The waist of a 2 kg walking robot joins legs, chest and shoulders, and shelters the controller.

Datum: the middle of the waist's front face. Distances run backward and sideways from it.

- Underneath: two hip units, centred 35 mm back and 34 mm to each side.
- On top: a chest frame 35 mm back on the middle line, and two shoulder brackets 34 mm to each side of it.
- Each of these bolts on by four M3 screws on a 14 mm circle, with an 8 mm middle bore.
- Controller: 47 × 80 mm, on 10 mm standoffs, 19.6 mm high from their feet to the top of its switch case; the switch's bezel stays behind the waist. It slides in from behind. M3 fixings 9 mm back and 36 mm to each side, and one 42 mm back on the middle line. The front two are driven from above; heads 5.6 mm.
- Two cable bundles need tying at the rear edge, 9.5 mm to each side.
- A hip servo can stall at 1.27 N m.
- Indoors; 300 a year.

The controller needs cover above, below and in front, and an open back. That makes a channel: a 30 mm web in front and two flanges 49 mm deep, 93 mm long. Inside height is 26 mm, which leaves 6.4 mm over the controller's switch case. Above that case an 8 mm screw of a shoulder bracket comes through two 2 mm sheets and its nut, and ends 4 mm below the flange, so the gap there is 2.4 mm.

It is laser-cut from 2 mm 5052-H32, which bears the 2 mm inside radius, and then anodised. The second bend is made over a mandrel, because the channel is too deep for a gooseneck punch.

Each flange has three bolt patterns in a row, 34 mm apart. The rear standoff uses a screw hole of the middle pattern, so it needs no hole of its own. The lower flange has 3.2 mm holes for the two front standoffs. The upper one has 6.5 mm holes above them, which pass a 5.6 mm screw head and its driver.

Two 3.2 mm holes 5.5 mm from the lower flange's rear edge take the cable ties. The web carries three more patterns.

CAD program (CadQuery, mm):

```python
"""Waist channel. The web lies on z = 0; the flange at +x is the lower one."""

import cadquery as cq

T = 2  # sheet
BEND_R = 2  # inside radius, the least that the sheet bears
BORE = 8  # middle hole of the pattern
PCD = 14  # circle of the pattern's four screws
HOLE = 3.2  # close clearance for M3
SPAN = 55  # outside width of the U bracket that turns on a hip unit
CRADLE_L = 58
AXIS_H = 13  # from a hip servo's axis up to the waist's underside
CORNER_R = 2
BACK_ROW = 14
END_HOLES = 47  # pitch of the holes near a hip unit's two ends
WAIST_L, WAIST_H, WAIST_D = 93, 30, 49
WAIST_PITCH = 34  # three patterns in each face
WAIST_ROW = 35  # the flanges' patterns, from the front
ACCESS_D = 6.5  # in the upper flange, over the board's two front screws
BEARING_W = 4
FLANGE_T = 0.9
SHIM_T = 0.5
BOARD_X = 47
BOARD_GAP = 1  # to the waist's web
POST_L = 10  # length
TIE_EDGE = (CRADLE_L - END_HOLES) / 2  # a cable tie goes through a hole so far from the sheet's edge, and round that edge
LEG_TIE_Y = 9.5  # the cable ties' holes in the lower flange, from the middle line
WALL_FACE = -SPAN / 2 - FLANGE_T + BEARING_W + SHIM_T
WAIST_X = WALL_FACE + BACK_ROW  # the row of patterns in the waist's flanges
WAIST_FRONT = WAIST_X + WAIST_ROW
BOARD_AT = (WAIST_FRONT - T - BOARD_GAP - BOARD_X / 2, 0, AXIS_H + T + POST_L)
BOARD_HOLES = [(WAIST_X - PCD / 2 - BOARD_AT[0], 0), (17.5, 36), (17.5, -36)]  # the first is over a hole of the waist's middle pattern


def patterns(plane, places):
    """The brackets' hole pattern, drawn at each of the places."""
    r = PCD / 2
    screws = [(x + dx, y + dy) for x, y in places for dx, dy in ((r, 0), (0, r), (-r, 0), (0, -r))]
    return (
        cq.Workplane(plane)
        .pushPoints(places)
        .circle(BORE / 2)
        .pushPoints(screws)
        .circle(HOLE / 2)
    )


def channel(span, height, length):
    """A U of sheet, its base on z = 0."""
    inside = (
        cq.Workplane("XY", origin=(0, 0, T))
        .box(span - 2 * T, length, height, centered=(True, True, False))
        .edges("|Y and <Z")
        .fillet(BEND_R)
    )
    return (
        cq.Workplane("XY")
        .box(span, length, height, centered=(True, True, False))
        .edges("|Y and <Z")
        .fillet(BEND_R + T)
        .cut(inside)
    )


FLANGE_HOLES = [(y, WAIST_FRONT - BOARD_AT[0] - x) for x, y in BOARD_HOLES[1:]]
TIE_HOLES = [(s * LEG_TIE_Y, WAIST_D - TIE_EDGE) for s in (-1, 1)]

waist = channel(WAIST_H, WAIST_D, WAIST_L).edges("|X and >Z").fillet(2 * CORNER_R)

# both flanges
flange_patterns = patterns("YZ", [(k * WAIST_PITCH, WAIST_ROW) for k in (-1, 0, 1)])
waist = waist.cut(flange_patterns.extrude(WAIST_H / 2, both=True))

# The lower flange carries the board and the legs' cable ties; a driver reaches its screws through the upper one.
lower_holes = cq.Workplane("YZ").pushPoints(FLANGE_HOLES + TIE_HOLES).circle(HOLE / 2).extrude(WAIST_H / 2)
upper_holes = cq.Workplane("YZ").pushPoints(FLANGE_HOLES).circle(ACCESS_D / 2).extrude(-WAIST_H / 2)
waist = waist.cut(lower_holes).cut(upper_holes)

# web
web_patterns = patterns("XY", [(0, k * WAIST_PITCH) for k in (-1, 0, 1)])
waist = waist.cut(web_patterns.extrude(T))

result = waist
```
